A slitting cutter runs along a sheet brake on four rollers. This part carries the rollers and the cutter's deck. Datum: the track's plane; u runs across it from the lower bead's centre, mm.

- The beads lie at u 0 and 35. Their ribs stand 6 high and reach out to u −3.2 and 39.
- The rollers are 25.4 across. Each runs inside its bead, with its axis 12.65 from the bead's centre.
- They turn on shoulder screws (5 × 6, thread M4 × 8) whose seat must be 11 above the plane.
- The deck sits on top, held by two M5 screws from below at u 22, 44 apart.
- A 200 N push twists the cutter with 21 Nm in the track's plane.
- At most 200 long, since length costs cut.
- Outdoors; 1,500 a year.

The twist decides the roller positions. I put the lower pair 75 mm either side of the middle and the upper pair 50 mm. With all four on the track, a lower roller and the opposite upper one work 125 mm apart and carry 21 / 0.125 = 170 N each.

The carriage is a 180 mm length of 6063-T6 extrusion, anodised. Its plate is 8 mm thick, so the M4 screws engage over their whole 8 mm of thread without nuts. Two plain 5.5 mm holes pass the deck's screws.

Along both sides the section turns down into lips outside the track's ribs. They stiffen the plate and cover the rollers. The rear lip clears its rib by 1 mm. All holes are square to the plate, so one drilling set-up does them.

CAD program (CadQuery, mm):

```python
"""Carriage.

The track's plane slopes at 35 degrees here: u 0 on it lies at x -25, z 19, and u runs up the slope.
y runs along the track, from the carriage's middle.
"""

from math import cos, radians, sin
import cadquery as cq

CLEAR = {5: 5.5, 6: 6.6, 8: 9}
SHOULDER_M = 4
SLOPE_AT, SLOPE_ANGLE = (-25, 19), 35
TRACK = 35
BEAD = 3
CARRIAGE_LONG = 180
CARRIAGE_UNDER = 11
CARRIAGE_TOP = 19
ROLLER_ROOT = 22
ROLLER_U = BEAD / 2 + ROLLER_ROOT / 2 + 0.15
ROLLERS = [(ROLLER_U, -75), (TRACK - ROLLER_U, -50), (TRACK - ROLLER_U, 50), (ROLLER_U, 75)]
DECK_SCREWS = [(22, -22), (22, 22)]
HOLE_DEPTH = 11

SLOPE_ORIGIN = (SLOPE_AT[0], 0, SLOPE_AT[1])
SLOPE_UP = (-cos(radians(SLOPE_ANGLE)), 0, sin(radians(SLOPE_ANGLE)))
SLOPE_OUT = (sin(radians(SLOPE_ANGLE)), 0, cos(radians(SLOPE_ANGLE)))

# The section's corners: u, height above the track's plane, and the corner's radius
CARRIAGE_SECTION = [
    (-13, -1, 1),
    (-10, CARRIAGE_TOP, 16),
    (TRACK + 9, CARRIAGE_TOP, 3),
    (TRACK + 9, 3, 1),
    (TRACK + 5, 3, 1),
    (TRACK + 5, CARRIAGE_UNDER, 3),
    (-6, CARRIAGE_UNDER, 6),
    (-8, -1, 1),
]

section_plane = cq.Plane(origin=SLOPE_ORIGIN, xDir=SLOPE_UP, normal=(0, 1, 0))
piece = (
    cq.Workplane(section_plane)
    .polyline([(up, out) for up, out, _ in CARRIAGE_SECTION])
    .close()
    .extrude(CARRIAGE_LONG / 2, both=True)
)
for up, out, radius in CARRIAGE_SECTION:
    corner = section_plane.toWorldCoords((up, out, 0)).toTuple()
    piece = piece.edges(cq.selectors.NearestToPointSelector(corner)).fillet(radius)

# Holes go outwards from the underside; here x runs along the carriage and y up the slope
under = cq.Workplane(
    cq.Plane(origin=SLOPE_ORIGIN, xDir=(0, 1, 0), normal=SLOPE_OUT)
).workplane(offset=CARRIAGE_UNDER)
roller_holes = (
    under.pushPoints([(y, u) for u, y in ROLLERS])
    .circle(SHOULDER_M / 2)
    .extrude(HOLE_DEPTH)
)
deck_holes = (
    under.pushPoints([(y, u) for u, y in DECK_SCREWS])
    .circle(CLEAR[5] / 2)
    .extrude(HOLE_DEPTH)
)

result = piece.cut(roller_holes).cut(deck_holes)
```
